Needed: 240,000 folding propeller blades a year for small camera drones, two to a rotor, turning anticlockwise seen from above.
- Each blade swings on a fixed post, 2.9 mm across, that stands 6.2 mm from the shaft axis. It must swing 100 degrees either way and be flung straight by the spin.
- The post passes between two flat faces 2.83 mm apart. A 4.2 mm column stands on the shaft axis. Two screw heads, 3.2 mm across, stand 5 mm to either side of that axis, square to the line of the posts, and rise 0.8 mm above the lower face; a trailing blade stops against one at about 100 degrees.
- The body's flank stands just over 66 mm from the shaft axis.
- At 11,100 rpm a pair should give 1.15 N for 12 mN m. The speed may reach 13,000 rpm.
- Hover at 7,700 rpm is the long duty, and its power sets the flight time.
- Grass, grit and sun; 0 to 35 °C.

Spin loads the root most. A blade of about 1 g with its centre 31 mm out pulls with some 55 N at 13,000 rpm. The eye has 1.67 mm of wall on each side of the hole and is 2.6 mm thick, so it sees about 6 MPa on average. I choose PA6 with 30% glass, and gate it at the eye so that the fibres run along the blade. A small flat there takes the gate's mark.

The hole is 0.16 mm larger than the post and the eye 0.23 mm thinner than its gap, so the blade stays free.

The tip lies 62 mm from the shaft, inside the 66 mm limit. The chord is widest, 16.0 mm (15.3 mm seen from above), a little short of mid-blade. The pitch falls from 20 degrees inboard to 10 at the tip, because the tip moves faster. The section has a round nose and a 0.3 mm trailing edge. It keeps about 0.9 mm of wall until the last 1.7 mm of chord, so that the mould fills.

The model, in build123d:

```python
"""Propeller blade CCW. The origin lies on the post's axis, at half the eye's thickness; x runs out to the tip, y toward the leading edge, z up. The shaft axis is at x = -6.2."""

import math
from build123d import *

GATE_FLAT = 0.25  # taken off a small round piece where its gate is cut
PIN_D = 2.9
BLADE_EYE = (3.2, 2.6)
BLADE = [(1.9, 2.1, -2.1, 0, 0, 2), (4.5, 4.6, -3.1, 0, 11, 1.7), (8, 5.9, -4.5, 0, 18, 1.35), (13, 6.4, -6.5, -0.15, 20, 1.25), (19, 6.5, -8.2, -0.25, 19, 1.15),
         (25, 6.4, -8.9, -0.35, 17.5, 1.1), (31, 6.1, -8.8, -0.5, 16, 1.05), (37, 5.5, -7.9, -0.7, 14.5, 1), (42, 5, -6.8, -0.9, 13.5, 1), (47, 4.5, -5.6, -1.05, 12, 0.95),
         (52, 3.9, -4.2, -1.25, 11, 0.9), (56, 3.4, -2.9, -1.4, 10, 0.9)]
PLAY = 0.08
BLADE_TAIL, BLADE_WALL, TRAILING_EDGE = 1.7, 0.9, 0.3  # the least wall that fills is kept as far as the tail's taper


def blade_point(row, back, thick=0.0):
    """A place so far behind the leading edge: on the camber line, or on the face of a section that is so thick there."""
    x, lead, trail, z, angle, _ = row
    u, y, tilt = back / (lead - trail), lead - back, math.radians(angle)
    camber = u * (1 - u) * (1.65 - 0.7 * u) * (lead - trail) * angle / 150
    return Vector(x, y, z + y * math.tan(tilt) + camber + thick / 2 / math.cos(tilt))


def blade_section(row):
    """An aerofoil: a round nose, the greatest thickness at a third of the chord, and a tail that tapers to a fine edge."""
    chord, thick = row[1] - row[2], row[5]
    tail, wall = min(BLADE_TAIL, chord / 3.5), max(BLADE_WALL, 0.7 * thick)
    nose = lambda p: math.tanh(1.2 * p * chord ** 0.5) / math.tanh(1.2 * chord ** 0.5)
    body = lambda p: blade_point(row, (chord - tail) * p * p * (1 + abs(p)) / 2, wall * nose(p) + (thick - wall) * math.sin(math.pi * p * abs(p) ** 0.5))
    taper = lambda s, k: blade_point(row, chord - tail * (1 - k), s * (wall * (1 - k * k) + TRAILING_EDGE * k * k))
    lower, upper = (Edge.make_three_point_arc(*(taper(s, k) for k in (0, 0.5, 1))) for s in (-1, 1))
    return Wire([Edge.make_spline([body(k / 6) for k in range(-6, 7)], parameters=list(range(13))), upper, Edge.make_line(upper @ 1, lower @ 1), lower])


hand = 1

with BuildPart() as blade:
    add(Solid.make_loft([blade_section(row) for row in BLADE]))
    with BuildSketch():
        Circle(BLADE_EYE[0])
        with Locations((GATE_FLAT - BLADE_EYE[0], 0)):
            Rectangle(1, 2 * BLADE_EYE[0], align=(Align.MAX, Align.CENTER), mode=Mode.SUBTRACT)
    extrude(amount=BLADE_EYE[1] / 2, both=True)
    Hole(PIN_D / 2 + PLAY)
    if hand < 0:
        mirror(about=Plane.XZ, mode=Mode.REPLACE)

result = blade.part
```
